- Rigid plate under a robot vacuum's water tank that holds the washable mop cloth flat on the floor.
- Datum: centre of the round robot, y to the rear; the tank's underside.
- Tank: ABS, 222 mm wide, from y 52.3 back to a radius of 160.6 mm. Blind holes, 4.1 mm wide and 4.2 mm deep, at (±95, 64) and (±45, 135). The plate stays on it for life.
- Drip valves at (±25, 72) and (±75, 72): 5.5 mm wide, 1.9 mm down.
- Floor: 5 mm below the tank; the pressed cloth needs 3 mm of that.
- Robot's underside beside the tank: at least 5 mm above the tank's underside.
- Cloth: looped back, held by four hook tapes of 50 × 10 × 0.8 mm. Its raised sewn edge leaves free the area behind y 53.8, within a radius of 160.5 mm, its two corners rounded to 7.5 mm.
- Load: 10 N on one side edge as the robot leaves a sill. Always wet.
- 60,000 a year.

The cloth should be backed over its whole width, so the plate fills the free area less 0.5 mm all round. It runs about 36 mm past the tank on each side.

It is 2 mm thick, all that the cloth leaves. The hook tapes lie in recesses 0.8 mm deep so that they don't print through, and 8 mm holes clear the drip valves.

Beside the tank there is height to spare, so a rib 1.6 mm wide and 2.5 mm high runs round each wing. At the tank's edge, where the ribs haven't begun, 10 N at 36 mm bends a section 61 mm wide: about 10 MPa, which ABS carries.

ABS also welds to the tank. Four 3.4 mm studs enter its holes with 0.7 mm of play and locate the plate. Over the 190 mm between the outer two, plate and tank can differ by nearly 0.4 mm, as the shrinkage of each moulding scatters by 0.1% either way; 4 mm studs, with only 0.1 mm of play, might not enter. The drip valves, with 1.25 mm of room all round, allow the looser fit. As moulded, a ridge 0.4 mm high rings each stud; ultrasound melts it, so no screw stands in the water.

CAD program (build123d, mm):

```python
"""Mop carrier, drawn as welded on, with its ridges melted. z = 0 is the floor; the tank's underside is at z = 5."""

import math
from build123d import *

THIN = 1.6  # width of the ribs
DRAFT = 0.5
FAR = 200  # beyond the robot
BUMPER_R = 165
TANK_X = 111
TANK_Z = (5, 25.7)
DRIPS = [(25, 72), (75, 72)]
DRIP_D = 4
STUDS = [(95, 64), (45, 135)]
STUD_D = 3.4  # loose in the tank's holes of 4.1, as the shrinkage of both mouldings scatters
DIRECTOR_W, DIRECTOR_H = 0.6, 0.4  # the ridge that melts in an ultrasonic weld
CLOTH_Y, CLOTH_CORNER, CLOTH_T, BINDING = 49.3, 12, 3, 4.5
TAPES, TAPE = [(-100, 88), (100, 88), (0, 61), (0, 146)], (50, 10, 0.8)


def both(*points):
    return [(side * x, y) for x, y in points for side in (1, -1)]


def rect(x0, x1, y0, y1, r=0):
    with BuildSketch() as sketch:
        with Locations(((x0 + x1) / 2, (y0 + y1) / 2)):
            RectangleRounded(abs(x1 - x0), abs(y1 - y0), r) if r else Rectangle(abs(x1 - x0), abs(y1 - y0))
    return sketch.sketch


def tiles(width, height, r, *centres):
    with BuildSketch() as sketch:
        with Locations(*(centres or [(0, 0)])):
            RectangleRounded(width, height, r) if r else Rectangle(width, height)
    return sketch.sketch


def discs(d, *centres):
    with BuildSketch() as sketch:
        with Locations(*(centres or [(0, 0)])):
            Circle(d / 2)
    return sketch.sketch


def rounded(shape, r):
    with BuildSketch() as sketch:
        add(shape)
        fillet(sketch.vertices(), r)
    return sketch.sketch


def prism(sketch, z0, z1, draft=DRAFT, plane=Plane.XY):
    """The sketch extruded from z0 to z1; the draft narrows it toward z1."""
    start = plane.offset(z0)
    neutral = Plane(start.origin, plane.x_dir, plane.z_dir * math.copysign(1, z1 - z0))
    solids = []
    for face in sketch.faces():
        solid = Solid.extrude(start * face, plane.z_dir * (z1 - z0))
        sides = [f for f in solid.faces() if abs(f.normal_at().dot(plane.z_dir)) < 0.5]
        solids.append(solid.draft(sides, neutral, draft) if draft else solid)
    return Compound(solids)


def pad(sketch, z0, z1, draft=DRAFT, plane=Plane.XY):
    add(prism(sketch, z0, z1, draft, plane))


def pocket(sketch, z0, z1, draft=DRAFT, plane=Plane.XY):
    add(prism(sketch, z0, z1, draft, plane), mode=Mode.SUBTRACT)


def holes(d, centres, z0, z1, plane=Plane.XY):
    pocket(discs(d, *centres), z0, z1, 0, plane)


def director(plan, face, way, within=None):
    """The ridge of an ultrasonic weld as moulded on that face, and beside it the groove that takes the melt; plan gives the seam's middle line, moved in by so much."""
    def band(middle, height):
        outer, inner = (lofted(Pos(0, 0, face) * plan(middle + side * DIRECTOR_W / 2), Pos(0, 0, face + height) * plan(middle + side * DIRECTOR_W / 6)) for side in (-1, 1))
        return (outer - inner) & within if within else outer - inner

    add(band(-DIRECTOR_W / 2 - 0.05, way * DIRECTOR_H))
    add(band(DIRECTOR_W / 2 + 0.05, -way * DIRECTOR_H), mode=Mode.SUBTRACT)


def lofted(*sections, ruled=True):
    with BuildPart() as part:
        loft([section.face() for section in sections], ruled=ruled)
    return part.part


def cloth_plan(inset):
    return rounded(discs(2 * (BUMPER_R - inset)) & rect(-FAR, FAR, CLOTH_Y + inset, FAR), CLOTH_CORNER - inset)


welded = True

top, edge = TANK_Z[0], BINDING + 0.5
with BuildPart() as carrier:
    pad(cloth_plan(edge), CLOTH_T, top, 0)
    pad(cloth_plan(edge) - cloth_plan(edge + THIN) - rect(-TANK_X - 2, TANK_X + 2, 0, FAR), top, top + 2.5, 0)  # stiffens the wings
    pad(discs(STUD_D, *both(*STUDS)), top, top + 3.8, 0)
    pocket(tiles(TAPE[0] + 1, TAPE[1] + 1, 1, *TAPES), CLOTH_T, CLOTH_T + TAPE[2], 0)
    holes(DRIP_D + 4, both(*DRIPS), CLOTH_T, top)
    if not welded:
        for at in both(*STUDS):
            director(lambda inset: discs(STUD_D + 12 - 2 * inset, at), top, 1)

result = carrier.part
```
